The fixed half of a length-adjustable hedge-shear handle. An outer handle slides over it. Distances in mm from its front end.

- In front it holds a steel tang, 18 x 4 mm, packed firmly to 70 mm and riveted (6 mm) at 9 and 33.
- The surrounding handle has an oval bore, 28 x 18, and must not twist.
- A 5 mm locking pin enters one flat at 94.5 with the handle short. The handle extends by 115, with three settings between the ends.
- A 12 mm long stop plug follows the rear end, held by a 4 mm pin 10 ahead of that end. With the handle short, a cross pin's front side lies at 376.
- Loads: 150 N across, 428 from the front, fully extended; 300 N along, on the locking pin.
- Light, as it is held overhead; rain and grit.
- 120,000 a year.

Low mass and one constant section point to an aluminium extrusion, sawn, drilled and anodised. An oval of 26 x 16.2 mm leaves about 1 mm all round in the outer bore for separate guides, and can't twist.

Bending is greatest where the packing ends: 150 x (428 - 70) = 53.7 N·m. With 1.5 mm walls the section modulus is 537 mm³, so the stress is 100 MPa. I take 6061-T6, which yields at about 240 MPa.

Five 5.2 mm holes start at 94.5 mm, 28.75 mm apart. They lie in the middle of the flats, near the neutral axis for this bending, so they cost little strength. A shallow flute runs along each flat. Even at the flute's 1.1 mm wall, the locking pin's 300 N gives only 55 MPa of bearing pressure.

The tube is 362 mm long, which leaves 2 mm between the stop plug and the cross pin.

The model, in CadQuery:

```python
"""Inner tube."""

import cadquery as cq

STROKE, NOTCHES = 115, 5
RIVET_HOLE = 6.2
RIVETS = (11, 35)
INNER = (26, 16.2)
TUBE_WALL = 1.5
INNER_FLUTES = (0,)
FLUTE_W = 2
FLUTE_DEPTH = 0.4
CAP_T = 2
AXLE_AT = 118
CROSS_PIN_AT = 380
PLUG_L = 12
PLUG_GAP = 2
PLUG_PIN_AT = 10
PLUG_PIN = (4, 18)
LATCH_ARM = 21.5
LATCH_HOLE = 5.2
CROSS_PIN = (4, 40)
PLUG_AT = CROSS_PIN_AT - CROSS_PIN[0] / 2 - PLUG_GAP - PLUG_L
INNER_L = PLUG_AT - CAP_T
LATCH_AT = AXLE_AT - LATCH_ARM
LATCH_HOLES = [LATCH_AT - CAP_T + k * STROKE / (NOTCHES - 1) for k in range(NOTCHES)]
ACROSS = cq.Plane(origin=(0, 0, 0), xDir=(1, 0, 0), normal=(0, 1, 0))


def grown(size, by):
    return size[0] + 2 * by, size[1] + 2 * by


def fluted_tube(size, flutes, length):
    outside = cq.Workplane(ACROSS).slot2D(*size).extrude(length)
    bore = cq.Workplane(ACROSS).slot2D(*grown(size, -TUBE_WALL)).extrude(length)
    grooves = (
        cq.Workplane(ACROSS)
        .pushPoints([(x, side * (size[1] + FLUTE_W) / 2 - side * FLUTE_DEPTH) for x in flutes for side in (1, -1)])
        .circle(FLUTE_W / 2)
        .extrude(length)
    )
    return outside.cut(bore).cut(grooves)


def cross_holes(diameter, places):
    return (
        cq.Workplane("XY")
        .pushPoints([(0, y) for y in places])
        .circle(diameter / 2)
        .extrude(INNER[0] / 2, both=True)
    )


tube = (
    fluted_tube(INNER, INNER_FLUTES, INNER_L)
    .cut(cross_holes(RIVET_HOLE, [y - CAP_T for y in RIVETS]))
    .cut(cross_holes(LATCH_HOLE, LATCH_HOLES))
    .cut(cross_holes(PLUG_PIN[0], [INNER_L - PLUG_PIN_AT]))
)

result = tube
```
